Between a tilting table and its direct-drive motor, a shaft must carry 8 N m and 45 N. Measured from its face against the table's hanger, it holds two 35 mm bore bearings from 4 to 24 mm, a spacer to 33 and a rotor hub with a 5 mm keyway from 33 to 67. An M35 x 1.5 locknut clamps them over a 1.25 mm tab washer, whose 6 mm tongue reaches in to 15 mm from the axis, in line with the key. The hanger has a 16 mm spigot 3 mm long, six M4 screws evenly spaced on a 26 mm circle and a 4 mm dowel on the same circle, midway between two screws. A clip on the hanger must be pushed out by a tube from the far end. The magnets begin to pull when the hub is still 27 mm short of home. A cover stands at 84.8 mm. Sixty a year.

The rotor's pull decides the length. When the magnets start to pull, the hub's front edge is at 60 mm, so a shaft of 80 mm already guides it over 20 mm, and it has reached the key. The cover is still 4.8 mm away.

I turn it from 42CrMo4 and grind the bearing seat to 34.997–35.004 mm, a light press that barely changes the bearings' preload. A 41 mm shoulder takes the first bearing, with a relief groove for the grinding wheel.

The shaft is hollow for the tube and for low mass. The bore is 24 mm at the motor end but 16 mm for the first 18 mm, because 24 would break into the M4 holes and leave no seat for the spigot. The key seat is 3 mm deep and leaves 2.5 mm of wall. At 8 N m the key carries 8/0.0175 = 457 N. The washer's slot runs out at the thread's end.

The part in build123d (millimetres):

```python
"""Motor shaft. Its face against the hanger lies at z = 135, and z runs from there toward the motor end."""

import math
from build123d import *

def polar(radius, angle):
    return (radius * math.cos(math.radians(angle)), radius * math.sin(math.radians(angle)))


def bolt_circle(diameter, count, start=0):
    return [polar(diameter / 2, start + k * 360 / count) for k in range(count)]


PITCH = {2: 0.4, 3: 0.5, 4: 0.7, 5: 0.8, 6: 1}  # ISO metric coarse
RUN_OUT = 2  # pitches of core hole under a blind thread
FIT = 0.03
LEAD_IN, EDGE = 0.5, 0.3
DOWEL, DOWEL_GRIP = 4, 0.02  # a dowel's tight hole is reamed under
BEARING_GRIP = 0.004
EL_BORE = 35
EL_WIDE = 10
EL_INNER = 41
TAB_W = 6
KEY = 5
KEY_SUNK = 3
EL_KEY = 16
RELIEF_W, RELIEF_DEEP = 2, 0.3
CAP_SEAT = 136
CAP_SPIGOT = 3
EL_BEARING = CAP_SEAT + CAP_SPIGOT
SHAFT_FACE = 135
SHAFT_BORE = 16
SHAFT_STEP = 153
SHAFT_TAP = 9.5
SHAFT_DOWEL_DEEP = 8
MOTOR_NUT, MOTOR_END, MOTOR_BORE = 202, 215, 24  # the nut stands clear of the windings, and the hub is on shaft and key before the magnets reach the stack
KEY_BACK = EL_KEY / 2 + 0.5
HANGER_SCREWS, HANGER_DOWEL = bolt_circle(26, 6), [polar(13, 270)]
FLIP = Rot(180, 0, 0)
DOWN = (Align.CENTER, Align.CENTER, Align.MAX)


def over(points, z=0, frame=Location()):
    """Places on a face that looks along +z."""
    return [frame * Pos(x, y, z) for x, y in points]


def under(points, z=0, frame=Location()):
    """Places on a face that looks along -z."""
    return [place * FLIP for place in over(points, z, frame)]


def outline(section):
    """A turned piece's half section, given as (diameter, z, chamfer), as points (radius, z)."""
    nodes, points = [Vector(node[0] / 2, node[1]) for node in section], []
    for k, node in enumerate(section):
        ways = [(nodes[(k + side) % len(nodes)] - nodes[k]).normalized() for side in (-1, 1)]
        points += [nodes[k] + way * node[2] for way in ways] if len(node) > 2 else [nodes[k]]
    return [(point.X, point.Y) for point in points]


def turn(section, mode=Mode.ADD):
    with BuildSketch(Plane.XZ) as half:
        with BuildLine():
            Polyline(*outline(section), close=True)
        make_face()
    revolve(half.sketch, Axis.Z, mode=mode)


def drilled(places, d, depth):
    with Locations(*places):
        Cylinder(d / 2, depth, align=DOWN, mode=Mode.SUBTRACT)


def tapped(places, m, depth, blind=True):
    drilled(places, m, depth)
    if blind:
        drilled(places, round(m - PITCH[m], 1), depth + RUN_OUT * PITCH[m])


def key_seat(shaft, z, length):
    with BuildSketch(Plane.YZ.offset(shaft / 2 - KEY_SUNK)) as slot:
        with Locations((0, z)):
            SlotOverall(length, KEY, rotation=90)
    extrude(slot.sketch, KEY, mode=Mode.SUBTRACT)


def shaft_section(nut, tail, bore):
    """From the hanger's face to the start of the thread, then the shaft's own end, and back by its bore."""
    return [(SHAFT_BORE, SHAFT_FACE, LEAD_IN), (EL_INNER, SHAFT_FACE, EDGE), (EL_INNER, EL_BEARING, EDGE), (EL_BORE - 2 * RELIEF_DEEP, EL_BEARING), (EL_BORE - 2 * RELIEF_DEEP, EL_BEARING + RELIEF_W),
            (EL_BORE + BEARING_GRIP, EL_BEARING + RELIEF_W), (EL_BORE + BEARING_GRIP, EL_BEARING + 2 * EL_WIDE), (EL_BORE - FIT, EL_BEARING + 2 * EL_WIDE), (EL_BORE - FIT, nut), (EL_BORE, nut), *tail,
            (bore, tail[-1][1], LEAD_IN), (bore, SHAFT_STEP), (SHAFT_BORE, SHAFT_STEP)]


MOTOR_SHAFT_SECTION = shaft_section(MOTOR_NUT, [(EL_BORE, MOTOR_END, 1)], MOTOR_BORE)


def tab_slot(nut, end):
    """The slot for the tab washer's tongue, seen from the key's side; it runs out at the shaft's end."""
    with BuildSketch(Plane.YZ.offset(EL_BORE / 2 - KEY_SUNK)) as slot:
        with Locations((0, nut - TAB_W / 2)):
            RectangleRounded(TAB_W, end - nut + TAB_W + 1, 2.2, align=(Align.CENTER, Align.MIN))
    return slot.sketch


def pitch_shaft(section, nut, end):
    turn(section)
    key_seat(EL_BORE, nut - KEY_BACK, EL_KEY)
    extrude(tab_slot(nut, end), KEY, mode=Mode.SUBTRACT)
    tapped(under(HANGER_SCREWS, SHAFT_FACE), 4, SHAFT_TAP)
    drilled(under(HANGER_DOWEL, SHAFT_FACE), DOWEL - DOWEL_GRIP, SHAFT_DOWEL_DEEP)


with BuildPart() as shaft:
    pitch_shaft(MOTOR_SHAFT_SECTION, MOTOR_NUT, MOTOR_END)

result = shaft.part
```
